The exhaust of a total-exhaust safety cabinet leaves through a round outlet on top of its hood. This outlet joins the building's duct and houses a shut-off damper.

- Datum: the outlet's centre, on the hood's top face. The hood is 1.5 mm 304 with a 249.6 mm hole, passivated after welding.
- A duct of 254 mm bore slips over the outlet, by at least 100 mm.
- The damper's shaft crosses 50 mm above the datum, front to rear. Its two bosses are 22 mm across, with spigots of 13.8 mm that enter the wall.
- Open, the damper reaches 125.6 mm above its shaft and must stay inside the outlet.
- Shut, its foam lip, 251.2 mm across when free, must be pressed in by at least 0.3 mm all round.
- Shut against 500 Pa, the disc loads the bosses with about 25 N together.
- Carries toxic vapour and decontamination gas; the joint to the hood is gas-tight.
- 400 a year.

Two diameters govern this tube. Outside, 252 mm leaves 1 mm all round in the 254 mm duct. Inside, a 1.2 mm wall gives 249.6 mm, which matches the hood's hole and presses the damper's lip in by (251.2 - 249.6) / 2 = 0.8 mm. The lip needs 0.3, so the rolled tube may be 0.5 mm out at any point.

The length follows from the open damper. Its edge stands 50 + 125.6 = 175.6 mm up, and 181 mm covers it. Above the bosses, whose tops are at 61 mm, this leaves 120 mm for the duct to slip over.

I use 304, because the tube is welded to a 304 hood and meets vapour and decontamination gas. The blank is laser cut, rolled, and closed with a welded seam, so nothing leaks along its length.

The two 14 mm holes for the boss spigots are drilled after rolling, so that they face each other across the finished tube.

The part in FreeCAD (millimetres):

```python
"""Collar."""

import FreeCAD as App
import Part
from FreeCAD import Vector

REAR = Vector(0, 1, 0)
SKIN = 1.2
COLLAR_D = 252
COLLAR_H = 181
DAMPER_Z = 50
BOSS_HOLE = 14

collar = Part.makeCylinder(COLLAR_D / 2, COLLAR_H)
collar = collar.cut(Part.makeCylinder(COLLAR_D / 2 - SKIN, COLLAR_H))
collar = collar.cut(
    Part.makeCylinder(BOSS_HOLE / 2, 2 * COLLAR_D, Vector(0, -COLLAR_D, DAMPER_Z), REAR)
)

result = collar
Part.show(result)
```
